This piece carries a servo motor's locating bearing and bolts the motor to its machine: four M12 bolts on a 200 mm circle at 45 degrees, reached from behind, a 176 mm square flange and a 114.3 mm (+0/-0.025) register 3 mm high. Measured back from the mounting face, a 104 mm seal cover with a 62.6 mm spigot and a 2 mm O-ring seats at 7 mm (three M6 on 85 mm, one at the top); a 90 mm bearing lies from 21 to 44 mm, held by a screwed ring with a 2.5 mm nose (four M4 on 99 mm, at 45 degrees); a frame bored 163 mm meets it at 45 mm (four M8 on 179 mm, the first at 28 degrees, and a 4 mm dowel at 62, counterclockwise from level right, seen from behind); coil ends fill radii 57 to 74 mm from 30 mm back. It bears 2,760 N across the bearing, 1,000 N along it and 64 N m, at up to 90 °C in coolant splash, takes an M8 lifting eye on top, 12 mm back and 35 mm left of centre seen from behind (a second, on the rear bracket, lies diagonally opposite, so that the motor hangs level from the two), and 3,000 are needed a year.

The bearing seat has to stay tight when hot. Aluminium would let 90 mm open by about 0.07 mm, so I use grey iron, which grows nearly as the steel ring does. Sand casting suits the deep ring-shaped pocket; it asks for 1.2 degrees of draft outside, 2 degrees in the pocket and 2.5 mm of stock on turned faces.

The pocket's floor is 18 mm back, which leaves the coil ends 12 mm, or 5 mm over the eight ribs that tie hub to skirt. The hub ends at 46 mm, so the screwed ring's nose reaches the bearing before its flange touches. Between cover seat and bearing shoulder stand 14 mm of iron, enough for blind M6 threads that can't leak. The flange is cast 18 mm thick and spot-faced to 16 mm under each bolt, with the skirt hollowed behind for a straight key. A 162.92 mm spigot, 9 mm long and grooved for an O-ring, centres the frame.

The part in CadQuery (millimetres):

```python
"""Front bracket."""

import math
import cadquery as cq

FLANGE, FLANGE_T, FLANGE_CORNER_D, FLANGE_EDGE = 176, 16, 230, 0.8
BOLT_CIRCLE, BOLT_HOLE = 200, 13.5  # for M12 bolts into the machine
PILOT_D, PILOT_H = 114.29, 3  # machine-tool register 114.3 +0/-0.025
RECESS_D, RECESS_FLOOR = 104, 7
FLANGE_CAST_T, SPOT_FACE_D = 18, 26  # DIN 974-1 seat for an M12 washer
EYE_THREAD, EYE_DEPTH, EYE_OFFSET, FRONT_EYE_AT = 8, 15, 35, 12
BODY, BODY_DIAGONAL, BODY_EDGE_R = 174, 188, 6
HOLLOW_R, HOLLOW_CIRCLE = 20, 215
TIE_CIRCLE = 179
TIE_ANGLE = 28
TIE_THREAD = 8
TIE_DEPTH = 22
DOWEL_OUT = 4
DOWEL_HOLE = 4.3
DOWEL_ANGLE = 90 - TIE_ANGLE
FRAME_AT = 45
FRONT_SPIGOT_D, SPIGOT_L, SPIGOT_PLAY, ROOM_R = 163, 9, 0.08, 77
GROOVE_W = 2.8
GROOVE_DEPTH = 1.55
SAND_STOCK, SAND_DRAFT = 2.5, 1.2
FRONT_BEARING, FRONT_BEARING_AT = (40, 90, 23), 21  # 6308: bore, outside, width; 20000 hours at 3000 rpm under the rated belt pull
LIP_D, HUB_R, HUB_END = 63, 54, 46
FRONT_RIBS, FRONT_RIB_T, FRONT_RIB_END = 8, 5, 25
KEEPER_CIRCLE, KEEPER_DEPTH = 99, 12.5  # four M4 screws of its own, tightened to 2 N m
COVER_SPIGOT_D = 62.6
COVER_CIRCLE, COVER_THREAD = 85, 6  # tightened to 5 N m
COVER_DEPTH = 9.5


def C(size):
    return "chamfer", size


def R(size):
    return "round", size


def polar(radius, angle):
    return radius * math.cos(math.radians(angle)), radius * math.sin(math.radians(angle))


def ring_of(diameter, count, first):
    return [polar(diameter / 2, first + k * 360 / count) for k in range(count)]


def lean(height, angle):
    return height * math.tan(math.radians(angle))


def revolved(points):
    """A closed outline of (radius, z) turned about Z. A point's third entry, C(size) or R(size), chamfers or rounds that corner."""
    corners = [p[:2] for p in points]
    sketch = cq.Sketch().polygon(corners + corners[:1])
    for x, y, (kind, size) in [p for p in points if len(p) > 2]:
        sketch = sketch.reset().vertices(cq.selectors.NearestToPointSelector((x, y, 0)))
        sketch = sketch.chamfer(size) if kind == "chamfer" else sketch.fillet(size)
    return cq.Workplane("XZ").placeSketch(sketch.reset()).revolve(360, (0, 0, 0), (0, 1, 0))


def groove(radius, start, width=GROOVE_W, depth=GROOVE_DEPTH):
    return [(radius + 1, start), (radius - depth, start), (radius - depth, start + width), (radius + 1, start + width)]


def tap_drill(thread):
    return {3: 2.5, 4: 3.3, 5: 4.2, 6: 5, 8: 6.8}[thread]


def blind_hole(diameter, depth, drill=None, drill_depth=None):
    """A hole into -z with the drill's point; a thread is plain at its major diameter."""
    r, deep = (drill or diameter) / 2, drill_depth or depth
    wall = [(diameter / 2, -depth), (r, -depth)] if drill else []
    return revolved([(0, 0), (diameter / 2, 0), *wall, (r, -deep), (0, -deep - lean(r, 31))])


def tapped_hole(thread, depth):
    return blind_hole(thread, depth, tap_drill(thread), depth + RUN_OUT[thread])


def holes_at(hole, points, height):
    """Copies of a hole at the points, all starting at one height."""
    return (
        cq.Workplane("XY", origin=(0, 0, height))
        .pushPoints(points)
        .eachpoint(lambda loc: hole.val().moved(loc), True)
    )


RUN_OUT = {4: 1.5, 5: 1.5, 6: 1.6, 8: 2.5}  # drilled depth under a blind thread
TIE_POINTS = ring_of(TIE_CIRCLE, 4, TIE_ANGLE)
DOWEL_POINT = polar(TIE_CIRCLE / 2, DOWEL_ANGLE)
COVER_POINTS = ring_of(COVER_CIRCLE, 3, 90)
KEEPER_POINTS = ring_of(KEEPER_CIRCLE, 4, 45)


def body_outline():
    sketch = (
        cq.Sketch()
        .rect(BODY, BODY)
        .rect(BODY_DIAGONAL, BODY_DIAGONAL, angle=45, mode="i")
        .vertices()
        .fillet(BODY_EDGE_R)
        .reset()
        .parray(HOLLOW_CIRCLE / 2, 45, 360, 4)
        .circle(HOLLOW_R, mode="s")
        .reset()
    )
    return sketch.faces().val().outerWire()


FRONT_FACE = [(FLANGE_CORNER_D / 2 + 10, 0), (PILOT_D / 2, 0), (PILOT_D / 2, -PILOT_H, C(0.4))]
COVER_RING_R, COVER_RING_FLOOR = COVER_SPIGOT_D / 2 + GROOVE_W, RECESS_FLOOR + GROOVE_DEPTH
FRONT_RECESS = [(RECESS_D / 2, -PILOT_H, C(0.6)), (RECESS_D / 2, RECESS_FLOOR), (COVER_RING_R, RECESS_FLOOR), (COVER_RING_R, COVER_RING_FLOOR), (LIP_D / 2, COVER_RING_FLOOR)]
FRONT_SEAT = [(LIP_D / 2, FRONT_BEARING_AT), (FRONT_BEARING[1] / 2, FRONT_BEARING_AT), (FRONT_BEARING[1] / 2, HUB_END, C(0.8))]
FRONT_SPIGOT_R = (FRONT_SPIGOT_D - SPIGOT_PLAY) / 2
FRONT_SPIGOT = [(FRONT_SPIGOT_R, FRAME_AT + SPIGOT_L, C(0.8)), (FRONT_SPIGOT_R, FRAME_AT), (FLANGE_CORNER_D / 2 + 10, FRAME_AT)]
FRONT_GROOVE_AT = FRAME_AT + 3


def front_casting():
    """The front bracket as it leaves the sand, parted at the flange's back."""
    s, top = SAND_STOCK, FRAME_AT + SPIGOT_L + SAND_STOCK
    flange = (
        cq.Workplane("XY", origin=(0, 0, FLANGE_CAST_T))
        .placeSketch(
            cq.Sketch()
            .rect(FLANGE + 2 * s + 1, FLANGE + 2 * s + 1)
            .circle(FLANGE_CORNER_D / 2 + s + 0.5, mode="i")
        )
        .extrude(-FLANGE_CAST_T - s, taper=SAND_DRAFT)
    )
    skirt = (
        cq.Workplane("XY")
        .add(body_outline())
        .toPending()
        .offset2D(lean(FRAME_AT - FLANGE_CAST_T, SAND_DRAFT))
        .extrude(FRAME_AT + s - FLANGE_CAST_T, combine=False, taper=SAND_DRAFT)
        .translate((0, 0, FLANGE_CAST_T))
    )
    spigot, pilot = FRONT_SPIGOT_R + s, PILOT_D / 2 + s
    core = revolved([(0, -PILOT_H - s), (pilot, -PILOT_H - s), (pilot + 1, -s), (spigot + 0.5, -s), (spigot + 0.5, FRAME_AT + s), (spigot, top), (0, top)])
    # Room for the coil ends round the bearing hub, the bore, and the cover's recess
    bore, seat, recess = LIP_D / 2 - s, FRONT_BEARING[1] / 2 - s, RECESS_D / 2 - s
    room = revolved([(0, top), (ROOM_R, top), (ROOM_R - lean(top - FLANGE_CAST_T, 2), FLANGE_CAST_T, R(4)), (HUB_R + 1, FLANGE_CAST_T, R(4)), (HUB_R, HUB_END + s, R(2)),
                     (seat, HUB_END + s), (seat - 1, FRONT_BEARING_AT + s, R(2)), (bore - 0.1, FRONT_BEARING_AT + s), (bore - 0.2, FLANGE_CAST_T), (bore + 0.3, RECESS_FLOOR - s),
                     (recess - 1, RECESS_FLOOR - s, R(3)), (recess, -PILOT_H - s), (0, -PILOT_H - s)])
    ribs = (
        cq.Workplane("XY", origin=(0, 0, FLANGE_CAST_T))
        .polarArray((HUB_R + ROOM_R) / 2, 0, 360, FRONT_RIBS)
        .rect(ROOM_R - HUB_R + 4, FRONT_RIB_T + 1)
        .extrude(FRONT_RIB_END - FLANGE_CAST_T, taper=3)
    )
    return flange.union(skirt).union(core).cut(room).union(ribs)


clear = (HUB_R + ROOM_R) / 2
turned = revolved([*FRONT_FACE, *FRONT_RECESS, *FRONT_SEAT, (clear, HUB_END), (clear, FRAME_AT + SPIGOT_L), *FRONT_SPIGOT])
edges = (
    cq.Workplane("XY")
    .placeSketch(cq.Sketch().rect(FLANGE, FLANGE).circle(FLANGE_CORNER_D / 2, mode="i"))
    .extrude(FRAME_AT + SPIGOT_L + 1)
    .faces("<Z")
    .edges()
    .chamfer(FLANGE_EDGE)
    .union(cq.Workplane("XY").circle(PILOT_D / 2 + 1).extrude(-PILOT_H - 1))
)
bolts = cq.Workplane("XY", origin=(0, 0, FLANGE_T)).polarArray(BOLT_CIRCLE / 2, 45, 360, 4)

bracket = (
    front_casting()
    .intersect(turned)
    .cut(revolved(groove(FRONT_SPIGOT_R, FRONT_GROOVE_AT)))
    .intersect(edges)
)
bracket = bracket.cut(bolts.circle(BOLT_HOLE / 2).extrude(-FLANGE_T))
bolts = cq.Workplane("XY", origin=(0, 0, FLANGE_T)).polarArray(BOLT_CIRCLE / 2, 45, 360, 4)
bracket = bracket.cut(bolts.circle(SPOT_FACE_D / 2).extrude(FRAME_AT))

cover_hole = tapped_hole(COVER_THREAD, COVER_DEPTH).rotate((0, 0, 0), (1, 0, 0), 180)
eye_hole = tapped_hole(EYE_THREAD, EYE_DEPTH).rotate((0, 0, 0), (1, 0, 0), -90)
bracket = (
    bracket.cut(holes_at(cover_hole, COVER_POINTS, RECESS_FLOOR))
    .cut(holes_at(tapped_hole(4, KEEPER_DEPTH), KEEPER_POINTS, HUB_END))
    .cut(holes_at(tapped_hole(TIE_THREAD, TIE_DEPTH), TIE_POINTS, FRAME_AT))
    .cut(holes_at(blind_hole(DOWEL_HOLE, DOWEL_OUT + 0.5), [DOWEL_POINT], FRAME_AT))
    .cut(eye_hole.translate((-EYE_OFFSET, FLANGE / 2, FRONT_EYE_AT)))
)

result = bracket
```
